To stay upright under water, a pool cleaner needs at least 1.5 N of lift high up, in the flat space between its filter basket's roof and the domed lid, at depths down to 3 m. Four screw bosses cross that space, each on a pad 8.4 mm wide and leaning 11 degrees: two are 110 mm apart, and two are 70 mm apart 81.5 mm further forward. From the first pair the room runs 47 mm back, where the roof ends, and 115 mm forward, is 165 mm wide with a rounded front, and is at least 12 mm high. Two ribs in the lid reach down to 10.4 mm over the roof, and press on whatever lies there. One goes in each robot, 4,000 a year.

Lift of 1.5 N takes about 0.15 litre of something light that cannot fill with water. A hollow moulding could leak, so I use closed-cell foam. A flat piece needs only a cutting die, with no mould.

The sheet is 12 mm thick, cut to 147 x 144 mm with large rounds at the front to follow the lid. Less its holes, that is 0.22 litre, or 2.2 N before the foam's own small weight. The rest is reserve for the foam shrinking under pressure at 3 m, which is to be tested.

Four 13 mm holes pass the bosses. They are wide because the bosses lean through the sheet by over 2 mm, and because the pads at their feet reach up into it. The piece needs no fastening of its own: the bosses keep it from sliding, and the lid's ribs press it onto the basket.

The model, in CadQuery:

```python
"""Float. Closed-cell foam under the lid, drawn flat: z = 0 is its underside, which lies on the basket's roof.
x runs forward along the robot's sloping top, the deck, from over the rear axle; the first pair of holes is at x = 202.6."""

import math
import cadquery as cq

SIDES = (-1, 1)  # right, left
DECK_Z, DECK_SLOPE = 254, 11
LID_SCREWS = [(x, s * y) for x, y in ((200, 55), (280, 35)) for s in SIDES]
FLOAT_T = 12
DECK = cq.Plane(
    origin=(0, 0, DECK_Z),
    xDir=(math.cos(math.radians(DECK_SLOPE)), 0, -math.sin(math.radians(DECK_SLOPE))),
    normal=(math.sin(math.radians(DECK_SLOPE)), 0, math.cos(math.radians(DECK_SLOPE))),
)


def deck_z(x):
    return DECK_Z - x * math.tan(math.radians(DECK_SLOPE))


FLOAT_PLAN, FLOAT_HOLE = [(158, 72, 8), (305, 72, 70)], 13


def float_holes():
    return [(DECK.toLocalCoords(cq.Vector(x, y, deck_z(x) + FLOAT_T / 2)).x, y) for x, y in LID_SCREWS]


(rear_x, rear_y, rear_radius), (front_x, front_y, front_radius) = FLOAT_PLAN

foam = (
    cq.Workplane("XY")
    .polyline([(rear_x, -rear_y), (front_x, -front_y), (front_x, front_y), (rear_x, rear_y)])
    .close()
    .extrude(FLOAT_T)
    .edges("|Z and <X")
    .fillet(rear_radius)
    .edges("|Z and >X")
    .fillet(front_radius)
    .faces(">Z")
    .workplane(origin=(0, 0, 0))
    .pushPoints(float_holes())
    .hole(FLOAT_HOLE)
)

result = foam
```
